The mains cord of a portable socket block must not pull on its soldered wires. This part holds the cord against a fixed saddle.
- Two bosses end on one level, 8 mm either side of the cord's axis, with pilots for 2.9 mm screws (5.5 mm heads).
- The cord's axis lies 6.5 mm above that level. The cord is 7 mm thick, but may be 6.3 to 8 mm.
- The saddle is a rib 1.3 mm wide, midway between the screws, with a round hollow of 3.5 mm radius. The top of the hollow is 9.15 mm above the bosses' ends.
- The cord is pulled lengthwise with 60 N and must not slip. Its sheath must not be cut.
- The part sits beside live wires: insulating, V-0.
- 100,000 a year.

To hold 60 N at a friction of 0.3 on two sides, the cord must be pinched with about 100 N. Between screws 16 mm apart, that bends a bar of 7 x 3 mm to 100 x 16 / 4 / 10.5 = 38 MPa. Glass-filled PA6 V0 carries this, and it insulates, which a steel strap would not.

The bar rests on the bosses, so its height sets the pinch and the assembler's torque does not. Its hollow lies 3.85 mm above them, which leaves 9.15 - 3.85 = 5.3 mm for the cord. The thinnest cord is still squeezed by 1 mm.

Three teeth, each 1.3 mm thick and set at a pitch of 2.5 mm, carry the hollow. The middle one faces the saddle, and the other two press on the sheath beside it. Their 3.5 mm radius follows the cord and spreads the pinch. The grip, and whether the sheath stays whole, are to be tested.

The part is moulded, parted on the face that carries the teeth.

CAD program (CadQuery, mm):

```python
"""Cord clamp."""

import cadquery as cq

SEAM = 26.5
RIB = 1.3
DRAFT = 0.5
BOSS_END = 20
SCREW_CLEAR = 3.3
CORD_D = 7
CORD_BITE = 0.85  # a side: drawn home, the clamp leaves 5.3, which still squeezes the thinnest cord by 1
CLAMP_Y = 8
CLAMP_T = 3
CLAMP_W = 7
TEETH, TOOTH_L, TOOTH_PITCH = 3, 8.6, 2.5


def make_cord_clamp():
    """Three hollowed teeth: the middle one pinches the sheath against the fixed saddle"""
    axis_z = SEAM - BOSS_END
    plate = (
        cq.Workplane("XY")
        .slot2D(2 * CLAMP_Y + CLAMP_W, CLAMP_W, 90)
        .extrude(CLAMP_T, taper=DRAFT)
        .mirror("XY")
    )
    teeth = (
        cq.Workplane("XY")
        .rarray(TOOTH_PITCH, 1, TEETH, 1)
        .rect(RIB, TOOTH_L)
        .extrude(axis_z - CORD_BITE, taper=DRAFT)
    )
    cord = (
        cq.Workplane("YZ")
        .center(0, axis_z + CORD_BITE)
        .circle(CORD_D / 2)
        .extrude(CLAMP_W / 2, both=True)
    )
    screws = (
        cq.Workplane("XY")
        .pushPoints([(0, -CLAMP_Y), (0, CLAMP_Y)])
        .circle(SCREW_CLEAR / 2)
        .extrude(2 * CLAMP_T, both=True)
    )
    return plate.union(teeth).cut(cord).cut(screws)


result = make_cord_clamp()
```
